- Turns a robot hand about its forearm, ±49°, and lets the finger sleeves through its middle. Datum: roll axis, lower face at z 0.
- Pinion: 11 teeth, module 1.25, 20°, profile shift +0.3, centre distance 19.375, reaching from z -5 to 5. Stall torque 0.98 N m.
- Bearing: a PLA roof from z 8 to 11.5 with a greased bore of 33.5. Below it there is room to radius 18.8.
- On top, at z 11.5: a 2 mm disc and a 2 mm bracket, held by M3 x 8 screws at radius 13.8, at 72, 108, 252 and 288°.
- Ten 2 mm sleeves in two rows of five, 2.1 apart, slant through at 45°. The rows stand at x -6.6 and -3.6 at z 0, and at 4.9 and 7.9 on top.
- Ratio: near 1.8 to 1.
- Quantity: 5 a year.

The pinion pushes with 0.98 / 0.0069 = 142 N. Over 5 mm of shared face, with a form factor of 0.3, the teeth see 76 MPa. That is too much for printed plastic and about a quarter of 6061-T6's yield.

Twenty teeth give 1.82 to 1 and fit the centre distance with a shift of -0.3. The teeth are 6.5 wide, and 0.15 thinner than nominal for backlash.

Above them a collar, 36.4 across, runs 0.2 under the roof and keeps the gear from lifting out. The journal is 33.2, with 0.3 of play for grease. Journal, collar, bore and tip circle are turned in one chucking, so they run true. The collar leaves a hob no way out, so the teeth are milled; root fillets of 0.8 suit a 1.6 mm cutter.

The bore is 17, which leaves 2 mm under the teeth. It flares to 21.6 on top, where the slanting sleeves lie farther out. The four M3 threads are 5 deep, and the screws use 4.

CAD program (CadQuery, mm):

```python
"""Roll gear. Hollow for the sleeves. Its journal runs greased in the cap, and its collar under the cap's roof. Origin at its lower face. Drawn with a tooth on +x and the threads at 63, 99, 243 and 279°; fitted turned by +9° about z, which brings them under the bracket's screws at 72, 108, 252 and 288°."""

import math
import cadquery as cq

LEAD_IN = 0.4
TOP_Z = 284
CAP_TOP_T = 3.5
MODULE = 1.25
GEAR_TEETH = 20
SHIFT = 0.3
BACKLASH = 0.15
PRESSURE_ANGLE = 20
GEAR_Z, GEAR_FACE, GEAR_BORE, JOURNAL_D, COLLAR_D = 272.5, 6.5, 17, 33.2, 36.4
END_FLOAT = 0.2
FLARE_D, FLARE_L, BORE_EDGE = 21.6, 6, 0.8  # the bore opens upward, for the sleeves
GEAR_ROOT_R = 0.8
BRACKET_SCREW_R, BRACKET_SCREW_ANGLES = 13.8, (72, 108, 252, 288)  # each over a gap of the gear's teeth


def sin(angle):
    return math.sin(math.radians(angle))


def cos(angle):
    return math.cos(math.radians(angle))


def tan(angle):
    return math.tan(math.radians(angle))


def polar(r, angle):
    return r * cos(angle), r * sin(angle)


def turned(profile):
    """A profile of radii and heights, turned about z."""
    return cq.Workplane("XZ").polyline(profile).close().revolve(360, (0, 0), (0, 1))


def tooth_form(teeth, shift):
    """The root's radius, and five places on an involute flank as radius and angle from the tooth's middle."""
    pitch_r = MODULE * teeth / 2
    base_r, tip_r = pitch_r * cos(PRESSURE_ANGLE), pitch_r + MODULE * (shift + 0.95)
    involute = lambda r: math.sqrt(max((r / base_r) ** 2 - 1, 0)) - math.acos(min(base_r / r, 1))
    at_pitch = (MODULE * (math.pi / 2 + 2 * shift * tan(PRESSURE_ANGLE)) - BACKLASH) / (2 * pitch_r)
    radii = [base_r + (tip_r - base_r) * k / 4 for k in range(5)]
    return pitch_r + MODULE * (shift - 1.25), [(r, math.degrees(at_pitch + involute(pitch_r) - involute(r))) for r in radii]


def toothed_wheel(teeth, shift, root_fillet, height):
    """The first tooth lies on +x."""
    root_r, flank = tooth_form(teeth, shift)
    at_base, tip_r = flank[0][1], flank[-1][0]
    outline = cq.Workplane("XY").moveTo(*polar(root_r, at_base - 360 / teeth))
    for mid in (360 * k / teeth for k in range(teeth)):
        rising = [polar(r, mid - half) for r, half in flank]
        falling = [polar(r, mid + half) for r, half in reversed(flank)]
        outline = (
            outline.lineTo(*polar(root_r, mid - at_base))
            .lineTo(*rising[0])
            .spline(rising[1:], includeCurrent=True)
            .threePointArc(polar(tip_r, mid), falling[0])
            .spline(falling[1:], includeCurrent=True)
            .lineTo(*polar(root_r, mid + at_base))
        )
    return (
        outline.close()
        .extrude(height)
        .edges("|Z")
        .filter(lambda e: math.hypot(e.Center().x, e.Center().y) < root_r + 0.01)
        .fillet(root_fillet)
    )


GEAR_H = TOP_Z - GEAR_Z
COLLAR_Z = GEAR_H - CAP_TOP_T - END_FLOAT
JOURNAL_PROFILE = [(JOURNAL_D / 2 - LEAD_IN, GEAR_H), (JOURNAL_D / 2, GEAR_H - LEAD_IN), (JOURNAL_D / 2, COLLAR_Z), (COLLAR_D / 2, COLLAR_Z), (COLLAR_D / 2, GEAR_FACE)]
GEAR_PHASE = 180 / GEAR_TEETH

r = GEAR_BORE / 2
journal = turned([(0, GEAR_H), *JOURNAL_PROFILE, (0, GEAR_FACE)])
gear_bore = turned([(0, 0), (r + BORE_EDGE, 0), (r, BORE_EDGE), (r, GEAR_H - FLARE_L), (FLARE_D / 2, GEAR_H), (0, GEAR_H)])
gear_taps = (
    cq.Workplane("XY", origin=(0, 0, GEAR_FACE))
    .pushPoints([polar(BRACKET_SCREW_R, angle - GEAR_PHASE) for angle in BRACKET_SCREW_ANGLES])
    .circle(3 / 2)
    .extrude(GEAR_H - GEAR_FACE)
)

result = (
    toothed_wheel(GEAR_TEETH, -SHIFT, GEAR_ROOT_R, GEAR_FACE)
    .union(journal)
    .cut(gear_bore)
    .cut(gear_taps)
)
```
